In a small push toy, this gear passes the drive between a wheel axle and the gear at the middle of the train. All teeth have a 20° pressure angle and module 0.8.
- The axle's gear has 14 teeth, shifted by 0.2, and is 12.62 mm away.
- The middle gear has 9 teeth, shifted by 0.45, and is 10.78 mm away, nearly opposite the first.
- Both are in mesh over a width of 5 mm.
- It turns on a fixed steel pin of 1.5 mm, between two stops 5.4 mm apart: a 3.5 mm boss round the pin, and a narrow rib that runs outward from the pin.
- Each mesh carries up to 17.9 N, in either direction.
- It turns at about 600 rpm in normal play, with grease from assembly only.
- 400,000 a year, two in each toy.

The two centre distances settle the teeth: 17 of module 0.8, shifted by 0.1, suit both neighbours. With the meshes nearly opposite, their tooth forces add up to about 35 N on the pin. Over 1.5 × 5 mm that is 4.7 MPa, which greased acetal on steel carries for the length of a push.

I mould it in acetal, with a 1.6 mm bore for running play. The face is 5 mm wide, which leaves 0.4 mm of float between the stops.

A solid gear would be thick plastic from pin to tooth, and would sink as it cools. So I pocket both faces 1.9 mm deep, which leaves a 1.2 mm web in the middle, a 1.6 mm rim under the teeth and a 3.4 mm hub to meet the boss. With the web central, the rim has no reason to tilt under load.

The part in CadQuery (millimetres):

```python
"""Idler gear."""

from math import acos, cos, pi, radians, sin, tan
import cadquery as cq

IDLER = (0.8, 17, 0.1, 15.4)
PRESSURE_ANGLE, TOOTH_THINNING, ROOT_CLEARANCE, ROOT_ROUND = 20, 0.06, 0.25, 0.3
PIN_D = 1.5
RUNNING_PLAY = 0.1
ROW_FACE = 5
GEAR_CORNER = 0.4
IDLER_WEB, IDLER_RIM, IDLER_HUB_D = 1.2, 1.6, 3.4


def root_radius(gear):
    module, teeth, shift, _ = gear
    return module * (teeth / 2 + shift - 1) - ROOT_CLEARANCE


def toothed(gear):
    """The outline of an involute spur gear with fully rounded roots, and a tooth on its x axis."""
    module, teeth, shift, tip_d = gear
    pitch, alpha = module * teeth / 2, radians(PRESSURE_ANGLE)
    base, root = pitch * cos(alpha), root_radius(gear)
    foot = root + ROOT_ROUND * module
    involute = lambda r: tan(acos(base / r)) - acos(base / r)
    half = lambda r: (module * (pi / 2 + 2 * shift * tan(alpha)) - TOOTH_THINNING) / (2 * pitch) + involute(pitch) - involute(max(r, base))
    radii = [foot + (tip_d / 2 - foot) * k / 5 for k in range(6)]
    at = lambda r, angle: (r * cos(angle), r * sin(angle))
    outline = cq.Workplane("XY").moveTo(*at(foot, -half(foot)))
    for k in range(teeth):
        turn = 2 * pi * k / teeth
        rising = [at(r, turn - half(r)) for r in radii]
        falling = [at(r, turn + half(r)) for r in reversed(radii)]
        outline = (
            outline.spline(rising[1:], includeCurrent=True)
            .lineTo(*falling[0])
            .spline(falling[1:], includeCurrent=True)
            .threePointArc(at(root, turn + pi / teeth), at(foot, turn + 2 * pi / teeth - half(foot)))
        )
    return outline.close()


def gear_wheel(gear, face, hub_d, rim, web):
    inner, outer = hub_d / 2, root_radius(gear) - rim
    pocket = (
        cq.Workplane("XY")
        .circle(outer)
        .circle(inner)
        .extrude((face - web) / 2)
        .faces(">Z")
        .edges()
        .fillet(GEAR_CORNER)
    )
    return (
        toothed(gear)
        .extrude(face)
        .cut(pocket)
        .cut(pocket.mirror("XY").translate((0, 0, face)))
    )


result = (
    gear_wheel(IDLER, ROW_FACE, IDLER_HUB_D, IDLER_RIM, IDLER_WEB)
    .faces(">Z")
    .workplane(origin=(0, 0, ROW_FACE))
    .cskHole(PIN_D + RUNNING_PLAY, PIN_D + RUNNING_PLAY + 2 * 0.15, 90)
)
```
